- Covers the place where the power cable enters the side of a small motor, and anchors the cable against a 50 N pull.
- Datum: the stator's rear face on the motor's side flat; x to the rear, y across, heights above the flat.
- Behind x = 0 is a cast bracket. Its side rises at 0.55° to 0.2 mm at x = 11, where the next casting begins; the side of that one falls again at 0.55°. The bracket has M2 threads at x = 4, y = ±6.7.
- Opening for the leads: 6.5 mm wide, x = 5.5 to 11. A small plug in a socket 5.8 mm wide and 3 mm long, centred at x = 10.5, stands 3.2 mm high, with leads arching to 6.4 mm.
- The 5.5 mm cable comes from the front, its axis 4.2 mm high. It wears a rubber bush (7.2 mm wide nose, 9 mm wide collar 2 mm long) and, behind that, a crimped ring 7 mm across and 2.5 mm long.
- Room: 12 mm high, 22 mm wide.
- IP40, warm, near live leads. 12,000 a year.

Everything inside is laid in place before the cover goes on, so I make a hood that drops over it and is open at sole and front. PBT-GF30 V0 is stiff, flame retardant and moulds it in one pull, with no slides. The faces that stand across the cable, in the collar's pocket and on the rib, are 8 mm deep and would scrape along the mould's core if they were square, so they lean by 0.5°. Pocket and channel keep their length at the top, where collar and ring need it, and each of these faces gives way by 0.07 mm at the sole.

From the front come a 1.5 mm wall with the mouth for the bush's nose, a pocket that traps its collar, then a rib, 1.2 mm thick at the top and 1.06 mm at the sole. The rib's slot is 5.6 mm wide: the cable passes, the 7 mm ring doesn't, so a pull goes into the rib and on to the two screws, 25 N each. That is to be tested. Behind it a 7.4 mm channel holds the leads and the plug.

The block is 21 mm long, 18.2 mm wide over its screw bosses and 9.5 mm high. The sole slopes by the bracket's 0.55°, so it sits flat there. The screw seats are 5.2 mm high, which lets M2 × 8 screws reach 2.9 mm into the bracket.

CAD program (FreeCAD, mm):

```python
"""Outlet block.

x = 0 is its front end, 7 mm ahead of the stator's rear face; z is the height above the flat.
Names that end in _AT are distances behind the motor's front face.
"""

import math
import FreeCAD as App
import Part
from FreeCAD import Vector

BODY, CAST_BODY = 40, 40.4  # the rear castings are widest at their parting lines
FRONT_L = 12
STACK_L = 38
REAR_L = 11
STACK_AT = FRONT_L
REAR_AT = STACK_AT + STACK_L
HOUSING_AT = REAR_AT + REAR_L
DRAFT = 0.55
CAST_STOCK = 0.4
M2_CLEAR = 2.2
NOTCH_R = 2.1
OUTLET_AT, OUTLET_L, OUTLET_W, OUTLET_H, OUTLET_SHOULDER, OUTLET_CROWN, OUTLET_SLOPE = 43, 21, 14, 9.5, 5.2, 6, 3
OUTLET_SCREW_AT, OUTLET_SCREW_X, OUTLET_CABLE_H = 54, 6.7, 4.2
CHANNEL_W = 7.4
OUTLET_WALL = 1.6
BUSH_NOSE_W = 7.2
BUSH_COLLAR_W = 9
BUSH_COLLAR_L = 2
RIB_SLOT_W = 5.6
RIB_T = 1.2
END_DRAFT = 0.5  # of the faces that stand across the cable
FERRULE_AT = OUTLET_AT + OUTLET_WALL + BUSH_COLLAR_L + RIB_T
OUTLET_SPOTS = [(OUTLET_SCREW_AT - OUTLET_AT, side * OUTLET_SCREW_X) for side in (1, -1)]


def lean(height, angle):
    return height * math.tan(math.radians(angle))


def outline(points, u_axis=Vector(1, 0, 0)):
    """A closed outline through (u, v) or (u, v, corner radius); with u along x it is a side view of the block."""
    corners = [u_axis * p[0] + Vector(0, 0, p[1]) for p in points]
    bends = []
    for i, point in enumerate(points):
        corner = corners[i]
        if len(point) == 3:
            radius = point[2]
            back = (corners[i - 1] - corner).normalize()
            ahead = (corners[(i + 1) % len(corners)] - corner).normalize()
            half = back.getAngle(ahead) / 2
            reach = radius / math.tan(half)
            middle = corner + (back + ahead).normalize() * (radius / math.sin(half) - radius)
            bends.append((corner + back * reach, middle, corner + ahead * reach))
        else:
            bends.append((corner,))
    edges = []
    for i, bend in enumerate(bends):
        edges.append(Part.LineSegment(bends[i - 1][-1], bend[0]).toShape())
        if len(bend) == 3:
            edges.append(Part.Arc(*bend).toShape())
    return Part.Face(Part.Wire(edges))


def slab(points):
    """A side view, extruded to both sides past the block's width."""
    face = outline(points)
    face.translate(Vector(0, -OUTLET_W, 0))
    return face.extrude(Vector(0, 2 * OUTLET_W, 0))


def arch(width, start, end):
    """A round-topped channel for the power cable, from start to end along x at its crown, and longer toward the sole."""
    crown = OUTLET_CABLE_H + min(width, BUSH_NOSE_W + 0.6) / 2
    slope = lean(2 * crown, END_DRAFT)
    x = start - slope
    foot = width / 2 + lean(OUTLET_CABLE_H, 1)
    left, right = Vector(x, -width / 2, OUTLET_CABLE_H), Vector(x, width / 2, OUTLET_CABLE_H)
    legs = Part.makePolygon([left, Vector(x, -foot, 0), Vector(x, foot, 0), right])
    top = Part.Arc(right, Vector(x, 0, crown), left).toShape()
    channel = Part.Face(Part.Wire(legs.Edges + [top])).extrude(Vector(end - start + 2 * slope, 0, 0))
    # Both ends lean, so that the mould's core draws out through the sole
    return channel.common(slab([(start - slope, -crown), (end + slope, -crown),
                                (end - slope, 3 * crown), (start + slope, 3 * crown)]))


def outlet_side(inset=0):
    return slab([(0, 0), (OUTLET_L - inset, 0), (OUTLET_L - inset - lean(OUTLET_CABLE_H, 1.5), OUTLET_CABLE_H, 1),
                 (OUTLET_L - inset - OUTLET_SLOPE, OUTLET_H + 0.2), (lean(OUTLET_H, 2.5), OUTLET_H + 0.2)])


def outlet_skin():
    section = [(OUTLET_W / 2, 0), (OUTLET_W / 2 - lean(OUTLET_SHOULDER, 1.5), OUTLET_SHOULDER, 1), (OUTLET_CROWN / 2, OUTLET_H, 2)]
    section += [(-u, *rest) for u, *rest in section[::-1]]
    skin = outline(section, Vector(0, 1, 0)).extrude(Vector(OUTLET_L, 0, 0))
    skin = skin.common(outlet_side())
    boss_r = NOTCH_R + 0.3
    skin = skin.multiFuse([Part.makeCone(boss_r, boss_r - lean(OUTLET_SHOULDER, 1.5), OUTLET_SHOULDER, Vector(x, y, 0))
                           for x, y in OUTLET_SPOTS]).removeSplitter()
    for x, y in OUTLET_SPOTS:
        skin = skin.cut(Part.makeCone(NOTCH_R, NOTCH_R + 0.1, OUTLET_H - OUTLET_SHOULDER, Vector(x, y, OUTLET_SHOULDER)))
    return skin.removeSplitter()


block = outlet_skin()
# The sole slopes with the draft of the rear bracket that it is screwed to
front = (CAST_BODY - BODY) / 2 - lean(HOUSING_AT + CAST_STOCK - OUTLET_AT, DRAFT)
block = block.cut(slab([(0, 0), (OUTLET_L, 0), (OUTLET_L, front + lean(OUTLET_L, DRAFT)), (0, front)]))
for x, y in OUTLET_SPOTS:
    block = block.cut(Part.makeCone(M2_CLEAR / 2 + 0.1, M2_CLEAR / 2 + 0.05, OUTLET_SHOULDER, Vector(x, y, 0)))
# Mouth, pocket for the bush's collar, the rib that stops the cable's ferrule, and the channel for the leads
block = block.cut(arch(BUSH_NOSE_W, 0, OUTLET_WALL))
block = block.cut(arch(BUSH_COLLAR_W, OUTLET_WALL, OUTLET_WALL + BUSH_COLLAR_L))
block = block.cut(arch(RIB_SLOT_W, OUTLET_WALL + BUSH_COLLAR_L, FERRULE_AT - OUTLET_AT))
block = block.cut(arch(CHANNEL_W, FERRULE_AT - OUTLET_AT, OUTLET_L).common(outlet_side(OUTLET_WALL)))

result = block.removeSplitter()
Part.show(result)
```
